A beginner's racing quadcopter needs a two-blade propeller that turns anticlockwise, seen from above, and lifts 94 g at 8,200 rpm for 10.6 mN m. Its drive stub rises 4 mm from a shoulder, taken as z = 0 on the rotor axis, and is 4.24 mm across with flats 3.24 mm apart at its foot, with a hole for a 1.4 x 5 mm screw whose head is 2.7 mm wide. The motor housing below, of 15.5 mm radius, ends at z −1.4, a guard limits the swept radius to 70 mm, the next rotor is 156 mm away, blades will strike walls and grass, and 120,000 are wanted each year.

Blades that hit walls should bend and spring back, so I choose unfilled nylon, injection moulded.

A radius of 63.5 mm uses most of the room and leaves 29 mm to an equal neighbour. The chord falls from 20 mm near the hub to about 11 mm at the tip. The blade stands at about 15°, easing to 13° at the tip, with 4.5 % camber. Thickness falls from 1.3 to 0.95 mm, and the edges stay 0.65 mm thick so that they fill and are blunt to fingers. The mould parts along these edges.

The lowest trailing edge runs 2.3 mm above the housing. Toward the axis the blades rise into an 11 mm hub.

The socket has 0.05 mm of play a side at its mouth and a lead-in chamfer. A floor of 1.1 mm above the stub takes the screw's clamping, and an 8 mm recess sinks the head.

CAD program (FreeCAD, mm):

```python
"""Propeller B, on the rotor axis. Here z = 0 is the ground under the craft's feet; the shoulder of the drive stub, z = 0 in the brief, lies at z = 42.4."""

import math
import FreeCAD as App
import Part
from FreeCAD import Vector

DRAFT = 0.6
FINE_CLEAR_D = 1.6
BUSH_FLANGE_T = 0.6
TUBE_TOP_Z = 36.6
END_FLOAT = 0.2                 # half the rotor shaft's end play: the drive stub can rise or sink this far from the height drawn
ADAPTER_Z = TUBE_TOP_Z + BUSH_FLANGE_T + END_FLOAT
ADAPTER_COLLAR_H = 5
ADAPTER_H = 9
SEAT_D = 4.2
SEAT_FLATS = 3.2
PROP_R, HUB_D, HUB_TOP_Z, RECESS_D, RECESS_Z, HUB_NECK_D = 63.5, 11, 50, 8, 47.5, 6.6
BLADE_ROOT = [(2, 4.4, -4.6, 49.5, 49.2, 1.3), (15, 5, -15, 49.6, 44, 1.3)]
BLADE = [BLADE_ROOT[1], (31, 5.9, -11.6, 49.7, 44.9, 1.2), (47, 6.4, -8.2, 49.9, 46, 1.1), (PROP_R + 1, 6.4, -5, 50, 47.3, 0.95)]
BLADE_EDGE, CAMBER, TIP_ROUND = 0.65, 0.045, 3.5


def outline(points):
    return Part.Face(Part.makePolygon([*points, points[0]]))


def posts(d, z0, z1, draft=DRAFT):
    """Round bosses or holes, d across at z0 and narrowing toward z1."""
    small = d - 2 * abs(z1 - z0) * math.tan(math.radians(draft))
    low, high = (d, small) if z1 > z0 else (small, d)
    base = Vector(0, 0, min(z0, z1))
    if draft:
        return Part.makeCone(low / 2, high / 2, abs(z1 - z0), base)
    return Part.makeCylinder(d / 2, abs(z1 - z0), base)


def lead_in(d, z, way, size=0.3):
    """Chamfers the mouth of a bore that runs from z upward (1) or downward (-1)."""
    return posts(d + 2 * size, z, z + way * (size + 0.1), 45)


def turned(profile):
    """Revolves a profile in (radius, z) about an upright axis."""
    return outline([Vector(r, 0, z) for r, z in profile]).revolve(Vector(0, 0, 0), Vector(0, 0, 1), 360)


def camber_line(row, hand, t, lift=0):
    """A point of a blade's section, from the leading edge (t = 0) to the trailing edge (1)."""
    r, lead_y, trail_y, lead_z, trail_z, _ = row
    crown = 4 * t * (1 - t) * CAMBER * (lead_y - trail_y)
    return Vector(r, hand * (lead_y + t * (trail_y - lead_y)), lead_z + t * (trail_z - lead_z) + crown + lift - BLADE_EDGE / 2)


def spline(points):
    curve = Part.BSplineCurve()
    curve.interpolate(Points=points, Parameters=[0, 0.4, 1])
    return curve.toShape()


def aerofoil(row, hand):
    faces = [[camber_line(row, hand, t, side * thick / 2) for t, thick in ((0, BLADE_EDGE), (0.4, row[5]), (1, BLADE_EDGE))] for side in (1, -1)]
    upper, lower = (spline(points) for points in faces)
    return Part.Wire([upper, Part.makeLine(faces[0][2], faces[1][2]), lower, Part.makeLine(faces[1][0], faces[0][0])])


def seat(z0, z1, play=0):
    """The drive stub's seat, round with two flats; play widens it for the socket."""
    low = SEAT_FLATS / 2 + play
    high = low - (z1 - z0) * math.tan(math.radians(DRAFT))
    flats = outline([Vector(-SEAT_D, y, z) for y, z in ((-low, z0), (low, z0), (high, z1), (-high, z1))])
    return posts(SEAT_D + 2 * play, z0, z1).common(flats.extrude(Vector(2 * SEAT_D, 0, 0)))


hand = 1

seat_z, neck_z = ADAPTER_Z + ADAPTER_H, ADAPTER_Z + ADAPTER_COLLAR_H + 0.1

tip = outline([Vector(x, y, HUB_TOP_Z + 2) for x, y in
               [(0, hand * 9), (PROP_R - 7, hand * 9), (PROP_R - 1.6, hand * 4.6), (PROP_R, 0), (PROP_R - 0.4, hand * -9), (PROP_R - 9, hand * -20), (0, hand * -20)]])
tip = tip.extrude(Vector(0, 0, -12))
tip = tip.makeFillet(TIP_ROUND * 2, [e for e in tip.Edges if e.CenterOfMass.x > PROP_R - 0.1])
blade = Part.makeLoft([aerofoil(row, hand) for row in BLADE], True, False, False, 8).common(tip)
blade = blade.fuse(Part.makeLoft([aerofoil(row, hand) for row in BLADE_ROOT], True, True)).removeSplitter()

prop = turned([(0, neck_z), (HUB_NECK_D / 2, neck_z), (HUB_NECK_D / 2 + 0.1, seat_z - 1.2), (HUB_D / 2, RECESS_Z - 0.1), (HUB_D / 2, HUB_TOP_Z - 0.4),
               (HUB_D / 2 - 0.5, HUB_TOP_Z), (0, HUB_TOP_Z)])
prop = prop.multiFuse([blade, blade.rotated(Vector(0, 0, 0), Vector(0, 0, 1), 180)]).removeSplitter()
prop = prop.cut(posts(RECESS_D, HUB_TOP_Z + 1, RECESS_Z, 4))
prop = prop.cut(posts(FINE_CLEAR_D, RECESS_Z, seat_z, 0))
prop = prop.cut(seat(neck_z, seat_z, 0.07))
prop = prop.cut(lead_in(SEAT_D + 0.1, neck_z, 1, 0.25))

result = prop.removeSplitter()
Part.show(result)
```
